A rover's travel container is bolted to its mother craft by one half. This part is that half's upper end.

Datum: the container's axis, at the part's inner face; y points to the mother craft, x across, to the left as one faces the mother craft with the container upright.

- A half-cylinder wall of 89 mm inside radius fits round it, on the side y > 0. It is cut away for the mounting points, from 33.7° to 55.8° and from 80.3° to 99.7°.
- Mother craft: M3 screws along y, at x = 0 and x = 63, against faces at y = 103, all 2.5 mm outside the inner face.
- Two rests for the rover stand on the inner face, at 45° and 135°. Each takes M2 screws from outside, at radii 70 and 78.
- Edge bars are held by M2 screws along x, at x = ±89, y = 2.5, also 2.5 mm outside the inner face.
- Launch puts about 110 N across each mounting point, and up to 360 N along y.
- Keep it light. Two a year.

I start with a half disc, 5 mm thick, which is enough to take the M2 and M3 threads in its edge. Solid, it would be heavy. So I mill pockets from outside down to a 1 mm skin, leaving a 3 mm rim, a 5 mm band along the straight edge and three spokes, two of them 6 mm wide and one 12 mm.

The spokes lie at 45°, 90° and 135°. Two of them carry the rests' countersunk screws. Those at 45° and 90° also run straight into the two feet, because the foot at x = 63 leaves the rim at 45°.

That foot is the critical one: 10 × 5 mm and 40 mm long. With 110 N across its thin side, its root sees 110 × 40 / 41.7 = 106 MPa, against about 275 MPa for 6061-T6. Fillets of 4.5 mm ease both roots. The M3 threads are 8 mm deep. The pockets' corners have 4.5 mm radii too, so a stout cutter clears them quickly.

The 45° spoke behind that foot is the wide one, because 6 mm is too weak there. Beside its outer screw hole, 39.4 mm from the load along the spoke, a 6 mm spoke has only 3.8 × 5 mm left, and the countersink narrows that to 1.3 mm at the outside, which leaves 12.0 mm³. Without help from skin, rim and wall it sees 110 × 39.4 / 12.0 = 361 MPa, well over the alloy's 275 MPa. So I make this spoke 12 mm wide: that gives 37.0 mm³, so 117 MPa there and 110 × 47.4 / 37.0 = 141 MPa at the inner hole, for about 5 g.

The model, in CadQuery:

```python
"""Base roof, drawn upside down: z = 0 is its inner face, and its outside faces -z."""

import math
import cadquery as cq

SHELL_R = 89
TRAY_T = 5
TRAY_SKIN = 1
TRAY_EDGE = 5
FEET_X = (0, -63)
FEET_Y = 103
FEET_W = 10
FEET_THREAD = 8
FEET_FILLET = 4.5
SADDLE_HOLES = (70, 78)
SADDLE_ANGLES = (45, 135)
PITCH = {1.6: 0.35, 2: 0.4, 2.5: 0.45, 3: 0.5, 5: 0.8}
CLEAR = {1.6: 1.8, 2: 2.2, 2.5: 2.7, 3: 3.2}
M2_DEEP = 6


def polar(r, angle):
    return r * math.cos(math.radians(angle)), r * math.sin(math.radians(angle))


def disc_above(r, y, z):
    """The part of a disc beyond y, as thick as the tray, with its top at z."""
    x = math.sqrt(r**2 - y**2)
    return (
        cq.Workplane("XY", origin=(0, 0, z))
        .moveTo(-x, y)
        .threePointArc((0, r), (x, y))
        .close()
        .extrude(-TRAY_T)
    )


def tapped(size, depth, origin, normal):
    """A blind thread, with the tap drill three pitches deeper."""
    plane = cq.Plane(origin=origin, xDir=(0, 0, 1), normal=normal)
    thread = cq.Workplane(plane).circle(size / 2).extrude(-depth)
    drill = cq.Workplane(plane).circle((size - PITCH[size]) / 2).extrude(-(depth + 3 * PITCH[size]))
    return thread.union(drill)


feet = [-x for x in FEET_X]

tray = (
    disc_above(SHELL_R, 0, 0)
    .union(
        cq.Workplane("XY")
        .pushPoints([(x, (TRAY_EDGE + FEET_Y) / 2) for x in feet])
        .rect(FEET_W, FEET_Y - TRAY_EDGE)
        .extrude(-TRAY_T)
    )
    .edges("|Z")
    .edges(cq.selectors.BoxSelector((-SHELL_R, TRAY_EDGE, -TRAY_T), (SHELL_R, SHELL_R, 0)))
    .fillet(FEET_FILLET)
)

pockets = disc_above(SHELL_R - 3, TRAY_EDGE, -TRAY_SKIN)
# the spoke behind the long foot is wider, for its screw holes weaken it
for angle, width in ((45, 12), (90, 6), (135, 6)):
    spoke = (
        cq.Workplane("XY", origin=(0, 0, -TRAY_SKIN - TRAY_T))
        .box(SHELL_R, width, TRAY_T, centered=(False, True, False))
        .rotate((0, 0, 0), (0, 0, 1), angle)
    )
    pockets = pockets.cut(spoke)
tray = tray.cut(pockets.edges("|Z").fillet(4.5))

# saddle screws, countersunk from the outside; y is reversed on this plane
outside = cq.Workplane(cq.Plane(origin=(0, 0, -TRAY_T), xDir=(1, 0, 0), normal=(0, 0, -1)))
saddle_holes = [polar(r, a) for a in SADDLE_ANGLES for r in SADDLE_HOLES]
tray = (
    tray.copyWorkplane(outside)
    .pushPoints([(x, -y) for x, y in saddle_holes])
    .cskHole(CLEAR[2], 2 * (1.12 * 2 + 0.1), 90, TRAY_T)
)

for s in (-1, 1):
    tray = tray.cut(tapped(2, M2_DEEP, (s * SHELL_R, TRAY_EDGE / 2, -TRAY_T / 2), (s, 0, 0)))
for x in feet:
    tray = tray.cut(tapped(3, FEET_THREAD, (x, FEET_Y, -TRAY_T / 2), (0, 1, 0)))

result = tray
```
